Two linear ball bushes guide a sprung wheel carrier on an upright 20 mm shaft. They sit one above the other in a 32 mm bore, between a shoulder and a circlip that are 120.3 mm apart. Each bush is 42 mm long and 32 mm across. Something has to keep them at the two ends of the bore, because the distance between them is what resists tilting. The side loads go from the bushes straight into the bore, so this part sees only its own weight, a bush's weight and a little friction. It must never touch the shaft, which slides ±15 mm through it. The place is greasy and dry of water. We need 160 a year.

The space left between the bushes is 120.3 − 2 × 42 = 36.3 mm. A plain tube 36 mm long fills it with 0.3 mm of play, so the circlip always snaps in and the bushes are never squeezed. Their centres then stand 78 mm apart.

The tube is 30 mm across with a 1.5 mm wall. It drops into the 32 mm bore without a fit, and its 27 mm inside stays at least 2.5 mm clear of the shaft, even when the tube lies against one side of the bore. Its end rests near the rim of each bush.

With almost no load, stock 6061 tube is strong enough and needs no coating. It is sawn to length and tumbled, so that no burr gets into the balls.

CAD program (CadQuery, mm):

```python
"""Bush spacer."""

import cadquery as cq

BUSH_SPACER = (30, 1.5, 36)


def tube(d, wall, length):
    return cq.Workplane("XY").circle(d / 2).circle(d / 2 - wall).extrude(length)


def make_bush_spacer():
    return tube(*BUSH_SPACER)


result = make_bush_spacer()
```
